- Drives a 20 mm rod in a double-acting air cylinder of 50 mm bore and signals its position to switches outside.
- Datum: the face on the rod's side.
- Rod: shoulder on a 19 mm pilot, 2 mm behind the datum; M10 × 1.25 stud, 14 mm long, with an 8 × 2 O-ring in its 2.65 mm relief.
- Bought rings to carry: split acetal wear ring 50 × 47 × 5.8, O-ring 44.5 × 3, two magnet half rings 47 × 39 × 3.
- A 34 × 24 × 2 bumper is bonded to each end and must stand proud.
- Force at 1 MPa proof pressure: 1.65 kN pulling the rod, 1.96 kN pushing. Speed 150 mm/s.
- Room along the bore: 18 mm with the bumpers. 1,000 a year.

All features are round except two spanner holes, so the piece is turned from 6061 bar and then drilled.

- The body is 49.7 mm across, 0.15 mm clear of the bore all round. The wear ring stands beyond it and touches first.
- The magnets lie in a 39 mm groove under the wear ring, which shuts them in. This saves a second groove's length and keeps the piston to 16 mm.
- The O-ring groove is 44.7 mm in diameter, leaving 2.65 mm for the 3 mm cord: 12 % squeeze. It is 4 mm wide, so the cord has room to spread.
- Each bumper sits in a recess 1 mm deep and stands 1 mm proud.
- The rod's pilot centres in a 19 mm recess. Behind it an 11.4 mm seat holds the gasket.
- About 10 mm of M10 thread carries the pull at roughly 10 MPa shear.
- Two 3 mm holes in the rear face take a pin spanner.

The part in CadQuery (millimetres):

```python
"""Piston."""

from math import radians, tan
import cadquery as cq

LEAD_IN = 0.5
HOLE_BREAK = 0.3
BORE = 50
PISTON_D, PISTON_L = 49.7, 16
WEAR_D, WEAR_W, WEAR_AT = 47, 6, 1.5
MAGNET_D = 39
MAGNET_W = 3
MAGNET_AT = 3
PISTON_RING_D, PISTON_RING_W, PISTON_RING_AT = 44.7, 4, 9  # for an O-ring 44.5 x 3
BUMPER_SEAT_D = 34.4
BUMPER_SUNK = 1
SPANNER_HOLE, SPANNER_AT, SPANNER_DEPTH = 3, 9, 4
ROD_SUNK = 2
ROD_PILOT_D = 19
STUD_D = 10
RELIEF_W = 2.65
GASKET_SEAT_D = 11.4


def drilled(d, depth, point):
    """A hole down from z = 0, with the drill's point."""
    corners = [(0, 0), (d / 2, 0), (d / 2, -depth), (0, -depth - d / 2 / tan(radians(point / 2)))]
    return cq.Workplane("XZ").polyline(corners).close().revolve(360, (0, 0, 0), (0, 1, 0))


PISTON_GROOVES = [(WEAR_D, WEAR_W, WEAR_AT), (MAGNET_D, MAGNET_W, MAGNET_AT), (PISTON_RING_D, PISTON_RING_W, PISTON_RING_AT)]


def piston_seats():
    """For the front bumper, the rod's shoulder and the gasket."""
    recess, rod, gasket = BUMPER_SEAT_D / 2, ROD_PILOT_D / 2, GASKET_SEAT_D / 2
    return [(recess, 0), (recess, BUMPER_SUNK), (rod + HOLE_BREAK, BUMPER_SUNK), (rod, BUMPER_SUNK + HOLE_BREAK), (rod, ROD_SUNK),
            (gasket + HOLE_BREAK, ROD_SUNK), (gasket, ROD_SUNK + LEAD_IN), (gasket, ROD_SUNK + RELIEF_W)]


r, recess = PISTON_D / 2, BUMPER_SEAT_D / 2
piston = (
    cq.Workplane("XZ")
    .polyline([(STUD_D / 2, ROD_SUNK + RELIEF_W), *piston_seats()[::-1], (r - LEAD_IN, 0), (r, LEAD_IN), (r, PISTON_L - LEAD_IN), (r - LEAD_IN, PISTON_L),
               (recess, PISTON_L), (recess, PISTON_L - BUMPER_SUNK), (STUD_D / 2, PISTON_L - BUMPER_SUNK)])
    .close()
    .revolve(360, (0, 0, 0), (0, 1, 0))
)
for d, width, at in PISTON_GROOVES:
    piston = piston.cut(cq.Workplane("XY").workplane(offset=at).circle(BORE / 2).circle(d / 2).extrude(width))
for x in (-SPANNER_AT, SPANNER_AT):
    piston = piston.cut(drilled(SPANNER_HOLE, SPANNER_DEPTH, point=118).translate((x, 0, PISTON_L - BUMPER_SUNK)))

result = piston
```
